An open shelf rack on a hospital robot has a rectangular base frame. The member wanted here closes one short end of it and holds a guard rail. Datum: the member's mid-length, on its top face; millimetres.

It must:
- span the 397 between two beams of stainless 304 tube, 25 square, with top and underside flush with theirs;
- take the guard's two legs on its top, 181 to each side. They are 10 mm rods with M5 threads in their lower ends. The bent guard may come out up to 2.3 long or short;
- let the guard's screws, heads 9.5 across, be driven from below;
- stand a push of 100 N across the guard, 59 above the datum;
- be safe to grip from beneath, since people lift the rack there;
- survive daily disinfectant.

The shelf's payload rests on other members. Yearly need: 400.

To sit flush and weld to stainless beams, the member is the same 25 mm square tube in 304, sawn to 397. The wall is 1.5 mm. The guard's push acts 59 + 12.5 = 71.5 above the tube's axis and twists it with 100 × 71.5 = 7.15 N m, only about 4 MPa in a closed section.

Screws clamped through the whole tube would squash it. They bear on the inside of the top wall instead, and reach it through 12 mm holes in the underside, which pass the 9.5 mm heads. The top wall has slots of 5.5 × 8.5 along the tube. Each leg can shift 1.5 either way, 3 between the two, which covers a guard 2.3 off.

The access holes are where fingers go when the rack is lifted, so their rims are chamfered by 0.3. The thin wall round the slots takes the screw's pull and should be tested.

The model, in CadQuery:

```python
"""Rack end tube. Carries a short guard.

The origin is the centre of one end, with z along the tube and y up; the brief's datum lies at (0, 12.5, 198.5).
"""

import cadquery as cq

EDGE_BREAK = 0.3  # on the access holes' rims, which a hand meets under the rack
TUBE = 25
TUBE_R = 3
ACCESS_HOLE = 12
POST_Y = 211
POST_WALL = 1.5
GUARD_IN = 30
GUARD_SLIDE = 3  # the slots give each leg so much travel, for a bent span that is up to 2.3 long or short
CLEAR = {3: 3.4, 4: 4.5, 5: 5.5, 6: 6.6, 8: 9}
SIDES = (1, -1)  # one way from the middle, then the other

SHORT_GUARD = 2 * (POST_Y - GUARD_IN)
RACK_CROSS_L = 2 * POST_Y - TUBE
END_TUBE_SLOTS = [(0, i * SHORT_GUARD / 2) for i in SIDES]


def tube(width, depth, wall, length):
    outer = cq.Workplane("XY").rect(width, depth).extrude(length).edges("|Z").fillet(TUBE_R)
    bore = (
        cq.Workplane("XY")
        .rect(width - 2 * wall, depth - 2 * wall)
        .extrude(length)
        .edges("|Z")
        .fillet(TUBE_R - wall)
    )
    return outer.cut(bore)


slots = (
    cq.Workplane("XZ", origin=(0, TUBE / 2, RACK_CROSS_L / 2))
    .pushPoints(END_TUBE_SLOTS)
    .slot2D(GUARD_SLIDE + CLEAR[5], CLEAR[5], 90)
    .extrude(POST_WALL)
)
access = (
    cq.Workplane("XZ", origin=(0, -TUBE / 2, RACK_CROSS_L / 2))
    .pushPoints(END_TUBE_SLOTS)
    .circle(ACCESS_HOLE / 2)
    .extrude(-POST_WALL)
)

result = (
    tube(TUBE, TUBE, POST_WALL, RACK_CROSS_L)
    .cut(slots)
    .cut(access)
    .faces("<Y")
    .edges("%CIRCLE")
    .chamfer(EDGE_BREAK)
)
```
